A microscope's tube lens and camera sit in one level tube, and this single support carries it from an 8 mm base plate, with the tube's axis 69 mm above the plate. The tube is 31.96 mm across where it passes through, and behind that it steps up to 35 mm, a shoulder that sets its position; the 110 g camera on its end has its centre 79 mm behind the support's middle. Two 3 mm dowels stand 6 mm out of the plate, 8 mm to either side of the axis, a cable chain's bracket ends 12 mm ahead of them, and 600 supports are made a year.

Tube and camera hang from one place, so the support must hold them square. It is an upright block of aluminium 6061-T6, 48 x 15 x 91 mm, sawn from 20 mm flat bar. The rear face, the foot and the bore are cut in one clamping, so that they are square to each other, and the block is anodised black.

The bore is 32 mm, a sliding fit with 0.04 mm of play. Over 15 mm of length that play alone would let the tube tilt, so its shoulder bears on the block's rear face and squares it. An M4 set screw through the 6 mm of material above presses the tube onto the bottom of the bore. The sides are 8 mm thick.

The camera tips the block with 0.11 x 9.81 x 79 = 85 N mm. The two M4 screws from below stand 7.5 mm from the rear edge, so they share only 85 / 7.5 = 11 N. They are 32 mm apart, outside the dowels, whose 3.02 mm holes fix the direction.

The part in CadQuery (millimetres):

```python
"""Tube mount."""

import math
import cadquery as cq

PITCH = {4: 0.7}
BASE_Z = 30
BASE_T = 8
BASE_TOP = BASE_Z + BASE_T
DOWEL_SLIP = 3.02
BEAM_Z = 107  # height of the tube's axis; like BASE_Z, from the table under the instrument
TUBE_D = 32
MOUNT_H = BEAM_Z - BASE_TOP + TUBE_D / 2 + 6
MOUNT_SCREW, SET_SCREW = (4, 16), (4, 6)  # thread, length


def thread_depth(screw, grip=0):
    d, length = screw
    return length - grip + math.ceil(2 * PITCH[d])


result = (
    cq.Workplane("XY")
    .box(48, 15, MOUNT_H, centered=(True, True, False))
    # the tube's bore
    .copyWorkplane(cq.Workplane("XZ", origin=(0, 7.5, 0)))
    .pushPoints([(0, BEAM_Z - BASE_TOP)])
    .circle(TUBE_D / 2)
    .cutBlind(15)
    # mount screws, from below
    .copyWorkplane(cq.Workplane("XY"))
    .pushPoints([(-16, 0), (16, 0)])
    .circle(MOUNT_SCREW[0] / 2)
    .cutBlind(thread_depth(MOUNT_SCREW, BASE_T))
    # tube set screw, from the top into the bore
    .copyWorkplane(cq.Workplane("XY", origin=(0, 0, MOUNT_H)))
    .pushPoints([(0, 0)])
    .circle(SET_SCREW[0] / 2)
    .cutBlind(-thread_depth(SET_SCREW))
    # dowels
    .copyWorkplane(cq.Workplane("XY"))
    .pushPoints([(-8, 0), (8, 0)])
    .circle(DOWEL_SLIP / 2)
    .cutBlind(7.5)
)
```
